Once a shelf slide's middle member has run out, something must stop it from being pushed back with 75 N, and let go by itself when the shelf's rail returns. From the member's rear edge and mid-height, it can be hooked down 48 mm ahead, by a hook 3.4 mm wide, and a notch in that edge, 21 mm wide and 7 to 8.8 mm deep, is free for it; the returning rail's flanges pass over the member 22.9 mm apart, leaving 6.4 mm above the web's face, but only 4.8 mm under the rail's two dimples, which pass 3.3 to 8.7 mm either side of mid-height. Two fixed dogs, 8.8 to 12 mm either side of mid-height, stand 1.8 mm behind the edge when the member is out, with tops 1.7 mm below the web's face and the fixed rail 3.9 mm below it. Along mid-height that rail carries nuts, 8.7 mm across and 2 mm high, which must be passed too. Yearly need: 40,000.

The returning flanges close in from above and below, so a hairpin with two arms suits them: they squeeze it whatever the side play. It is 0.8 mm hard 301 stainless strip, blanked and bent, with a nick in the nose for the hook. The nick is 3.7 mm wide, since one of 3.4 mm is no wider than the hook and can bind on it.

Each arm bulges to touch the flanges, then dips and ends in a barb. Squeezed to 22.9 mm, the barbs' tips are 8.2 mm from the middle and pass the dogs with 0.6 mm to spare. Released, they spring out to the notch's sides at 10.5 mm and overlap the dogs by 1.7 mm. The free arms stand wider than the notch, so they seat with preload. The model shows the latch squeezed; bent to that shape, its barbs would stay 0.6 mm inside the dogs and never catch. It must be bent with its arms open, so that the free barbs' tips stand 12 mm from the middle, 1.5 mm beyond the notch's sides.

The barbs are 7 mm long and reach 3.4 mm below the web's face, through the notch to the dogs. A push then runs from dog to barb to the notch's floor, and the thin arms carry little of it. The arms stand 0.3 mm clear of the web so that they move freely.

The model, in FreeCAD:

```python
"""Middle latch. A hairpin on the middle member. With the slide out, its barbs stand between that member's end and the outer member's dogs.
Coming home, the inner member's flanges squeeze it and draw the barbs in.
It is drawn squeezed, not free. x runs from the back of the outer member, the fixed rail, toward the shelf, with the middle member's web face at 5.1;
y runs rearward from the slide's front end, with the middle member's rear edge at 476; z is measured from mid-height."""

from math import cos, radians, tan
import FreeCAD as App
import Part
from FreeCAD import Vector

SLIDE_L = 500
SLIDE_H = 45
MEMBER_T = 1.2
RACE_R = 2.02
FLANK = 25
OUTER_BALL_X, INNER_BALL_X = 6, 8.5
MIDDLE_WEB_X = 4.5
HOOK_W = 3.4
NICK_W = HOOK_W + 0.3  # so that the hook drops in without binding
LEAF_T = 0.8
LATCH_NOSE, LATCH_BELLY, LATCH_CROOK, LATCH_TIP = (428, 4.8), (453, 457.5), (464.5, 4.6), (475.3, 7.8)
LATCH_W, LATCH_NICK, LATCH_CLEAR, BARB_L, BARB_H = 4.4, 1, 0.3, 7, 3.4
LATCH_ROOT = 431  # from here on its arms bend, and stand clear of the web
SLOPE = tan(radians(FLANK))
APEX = (RACE_R + MEMBER_T / 2) / cos(radians(FLANK))
LEAF_R = 4 * LEAF_T
OUTER_BALL_Z = SLIDE_H / 2 - MEMBER_T - RACE_R
INNER_BALL_Z = OUTER_BALL_Z - 2 * APEX + (INNER_BALL_X - OUTER_BALL_X) * SLOPE
INNER_CLEAR_Z = INNER_BALL_Z - RACE_R - MEMBER_T
LATCH_X = MIDDLE_WEB_X + MEMBER_T / 2


def both_halves(half):
    return [(y, -z, r) for y, z, r in reversed(half)] + half


LATCH_LINE = both_halves([(y, z, LEAF_R) for y, z in (LATCH_NOSE, *[(y, INNER_CLEAR_Z - LEAF_T / 2) for y in LATCH_BELLY], LATCH_CROOK, LATCH_TIP)])


def leaf_side(line, t, x):
    """The leaf's left side along its middle line: its start, the start, middle and end of each bend, its end."""
    points = [Vector(x, y, z) for y, z, _ in line]
    ways = [(b - a).normalize() for a, b in zip(points, points[1:])]
    steps = [Vector(0, -way.z, way.y) * (t / 2) for way in ways]
    bends = []
    for i in range(1, len(points) - 1):
        middle_r = line[i][2] + t / 2
        half_angle = ways[i - 1].getAngle(ways[i]) / 2
        setback = middle_r * tan(half_angle)
        inward = (ways[i] - ways[i - 1]).normalize() * (middle_r / cos(half_angle) - middle_r)
        across = (steps[i - 1] + steps[i]).normalize() * (t / 2)
        bends.append((
            points[i] - ways[i - 1] * setback + steps[i - 1],
            points[i] + inward + across,
            points[i] + ways[i] * setback + steps[i],
        ))
    return points[0] + steps[0], bends, points[-1] + steps[-1]


def bent_section(line, t, x):
    there, back = leaf_side(line, t, x), leaf_side(line[::-1], t, x)
    curves = []
    last = back[2]
    for start, bends, end in (there, back):
        curves.append(Part.LineSegment(last, start))
        last = start
        for bend_start, bend_middle, bend_end in bends:
            curves.append(Part.LineSegment(last, bend_start))
            curves.append(Part.Arc(bend_start, bend_middle, bend_end))
            last = bend_end
        curves.append(Part.LineSegment(last, end))
        last = end
    return Part.Face(Part.Wire([curve.toShape() for curve in curves]))


hairpin = bent_section(LATCH_LINE, LEAF_T, LATCH_X - BARB_H).extrude(Vector(BARB_H + LATCH_W, 0, 0))

barb_y = LATCH_TIP[0] - BARB_L
hairpin = hairpin.cut(
    Part.makeBox(BARB_H, SLIDE_L, SLIDE_H, Vector(LATCH_X - BARB_H, barb_y - SLIDE_L, -SLIDE_H / 2))
)
hairpin = hairpin.cut(
    Part.makeBox(LATCH_CLEAR, barb_y - LATCH_ROOT, SLIDE_H, Vector(LATCH_X, LATCH_ROOT, -SLIDE_H / 2))
)
hairpin = hairpin.cut(
    Part.makeBox(
        2 * LATCH_NICK, 2 * LEAF_T, NICK_W,
        Vector(LATCH_X + LATCH_W - LATCH_NICK, LATCH_NOSE[0] - LEAF_T, -NICK_W / 2),
    )
)

result = hairpin.removeSplitter()
Part.show(result)
```
